In a fishing reel's drag, the main gear slips on its shaft when a fish runs. This part lies under the gear and gives one of six slipping faces. Heights are from the top of the ratchet below it.
- Ratchet: hardened steel, turns with the shaft; solid out to 11.2 mm radius, where its tooth gaps start. Its hole is 15.7 mm across, with flats 12.1 mm apart.
- Shaft through the part: 11.96 mm.
- Gear above: steel, flat out to 17.6 mm radius, with a bronze bush flush in its middle. If it lay on the ratchet, 1.1 mm would be left between gear and cover; keep at least half of that.
- Clamping force: up to 1.4 kN, slipping under load.
- The friction should be steady, with no jerk at the start.
- Greased; heat from long runs.
- 6,000 a year.

Steel on steel would score and jerk here, so I put a ring of phenolic laminate between gear and ratchet. It is flat, and a laser cuts it from 0.5 mm sheet without a die.

The outside is 22 mm. That keeps the ring's whole rim on solid metal, just inside the 11.2 mm radius where the tooth gaps begin, so no edge of a tooth can chew it. The bore is 12.3 mm, loose on the 11.96 mm shaft, and the ring is free to slip on either side.

Less the ratchet's hole, about 210 mm² carry the load: 1.4 kN makes under 7 MPa. At a friction of 0.12 and a mean radius near 9.4 mm, the face adds about 1.6 N m.

With 0.5 mm of thickness the gear keeps 0.6 mm to the cover.

The model, in FreeCAD:

```python
"""Gear washer."""

import FreeCAD as App
import Part
from FreeCAD import Vector

LINING = 0.5
GEAR_BORE = 12
UNDER_LINING_R = 11

outside = 2 * UNDER_LINING_R
bore = GEAR_BORE + 0.3
thickness = LINING

result = Part.makeCylinder(outside / 2, thickness).cut(Part.makeCylinder(bore / 2, thickness))
Part.show(result)
```
